- Carries heat from the chips of a small circuit board into its finned aluminium case.
- Seat in the case: flat, 24.2 mm square with 2 mm corners, inside a rim 0.5 mm high.
- Board: parallel to the seat, 0.8 mm from its floor when screwed down. That leaves a 0.3 mm slit over the rim.
- The board's live copper faces the case, so the path must insulate.
- Heat: 3 W at most; no more than 3 K may be lost between board and case.
- The board must not be bent by the pressure, and can be unscrewed for repair.
- Vibration in flight, 0 to 40 °C outside.
- Three per drone, 60,000 a year.

A soft, insulating filler has to make up for tolerances in a 0.8 mm gap. Paste would insulate unreliably and make a mess in repair, so I use a ceramic-filled silicone sheet of 3 W/(m K).

At 24 mm square the pad drops into its seat. Its resistance is 0.0008 / (3 x 0.000576) = 0.46 K/W, so 3 W cost 1.4 K, half of what is allowed. Better and dearer fillers would gain nothing useful.

The sheet is 1 mm thick, so the screws squeeze it by a fifth, and it touches both faces even where they are slightly uneven. Silicone doesn't shrink in volume; the surplus escapes through the slit over the rim. The 2 mm corners match the seat. A steel-rule die cuts the pads from sheet.

The model, in FreeCAD:

```python
"""Module pad."""

import FreeCAD as App
import Part
from FreeCAD import Vector

long, wide = 24, 24
PAD_T = 1
radius = 2

plate = Part.makeBox(long, wide, PAD_T, Vector(-long / 2, -wide / 2, 0))
corners = [e for e in plate.Edges if e.BoundBox.ZLength > PAD_T / 2]
result = plate.makeFillet(radius, corners)
Part.show(result)
```
